- Joins a robot's tool flange to the tube that carries a suction gripper.
- Datum: the flange's face and axis. The flange is ISO 9409-1-50-4-M6: pilot bore 31.5, 5 deep; four M6 on a 50 circle; a 6 mm dowel at radius 25, standing 6 out.
- Tube: aluminium, 38 outside, bored to 32.6 for 46 mm from its end. Four 3 mm pins pass its wall 22 from that end. The tube begins 16 from the flange.
- An air and signal plug, 25 across and 24 long, is pressed in on the axis and starts 4 inside the pilot. Two 6 mm hoses and two 3 mm leads run on through the tube.
- Load: 600 N of pull and 110 Nm of bending.
- 300 pieces a year.

Everything lies round one axis, so the head is turned from 6061 bar and then drilled and reamed.

The flange is 63 across, as the standard face, and 16 thick. The M6 heads on the 50 circle clear the 38 mm tube by 1.

A spigot of 32.5 x 45 goes into the tube with epoxy in the 0.05 gap all round. At 1.4 diameters long, bending presses on the bond with 6 × 110 000 / (32.5 × 45²) = 10 MPa. The pin holes are 3.6 for 3 mm pins, because tube and spigot are drilled apart; epoxy fills the difference.

The pilot is 4 long in a 5 deep bore, so the faces meet first. Behind it the 25 mm bore ends in a shoulder that stops the plug, and a 23 mm way carries hoses and leads on.

The part in CadQuery (millimetres):

```python
"""Stem head."""

import cadquery as cq

CLEAR = {2.5: 2.9, 3: 3.4, 4: 4.5, 5: 5.5, 6: 6.6, 8: 9, 12: 13.5, 16: 17.5}
SLIP = 0.05
BOND = 0.1
LEAD_IN = 0.5
PIN_ROOM = 0.6  # round a cross pin in the inner of two walls, which are drilled apart; epoxy fills it
ISO_PCD = 50
ISO_PILOT = 31.5
ISO_D = 63
STEM_PILOT_L = 4
TOOL_PLUG_D = 25
TOOL_PLUG_L = 24
STEM_D = 38
STEM_FLANGE_T = 16
STEM_SPIGOT = 45
STEM_WAY = 23
STEM_PIN = 3
STEM_PIN_Z = 22
STEM_SEAT = 32.6

STEM_PLUG = STEM_SEAT - BOND  # the spigot reaches into the tube by 1.4 diameters, so bending bears on the bond with 10 MPa of pressure


def ream(point, d, depth):
    """A reamed hole that goes up from the XY plane, with its deeper pilot drilling."""
    hole = cq.Workplane("XY").center(*point).circle(d / 2).extrude(depth)
    pilot = cq.Workplane("XY").center(*point).circle((d - 0.2) / 2).extrude(depth + 1)
    return hole.union(pilot)


def stem_pins(z, d):
    """Cross holes for the pins, along X and Y."""
    along_x = cq.Workplane("YZ", origin=(0, 0, z)).circle(d / 2).extrude(STEM_D / 2, both=True)
    along_y = cq.Workplane("XZ", origin=(0, 0, z)).circle(d / 2).extrude(STEM_D / 2, both=True)
    return along_x.union(along_y)


def make_stem_head():
    end, stop = STEM_FLANGE_T + STEM_SPIGOT, TOOL_PLUG_L - STEM_PILOT_L
    way, bore, pilot = STEM_WAY / 2, TOOL_PLUG_D / 2, (ISO_PILOT - SLIP) / 2
    flange, plug = ISO_D / 2, STEM_PLUG / 2
    head = (
        cq.Workplane("XZ")
        .polyline([
            (way, stop),
            (bore, stop),
            (bore, -STEM_PILOT_L + LEAD_IN),
            (bore + LEAD_IN, -STEM_PILOT_L),
            (pilot - LEAD_IN, -STEM_PILOT_L),
            (pilot, -STEM_PILOT_L + LEAD_IN),
            (pilot, 0),
            (flange - LEAD_IN, 0),
            (flange, LEAD_IN),
            (flange, STEM_FLANGE_T - 1),
            (flange - 1, STEM_FLANGE_T),
            (plug, STEM_FLANGE_T),
            (plug, end - 1),
            (plug - 1, end),
            (way + LEAD_IN, end),
            (way, end - LEAD_IN),
        ])
        .close()
        .revolve(360, (0, 0, 0), (0, 1, 0))
    )
    screws = (
        cq.Workplane("XY")
        .polarArray(ISO_PCD / 2, 45, 360, 4)
        .circle(CLEAR[6] / 2)
        .extrude(STEM_FLANGE_T)
    )
    return (
        head.cut(screws)
        .cut(ream((-ISO_PCD / 2, 0), 6, 7))
        .cut(stem_pins(STEM_FLANGE_T + STEM_PIN_Z, STEM_PIN + PIN_ROOM))
    )


result = make_stem_head()
```
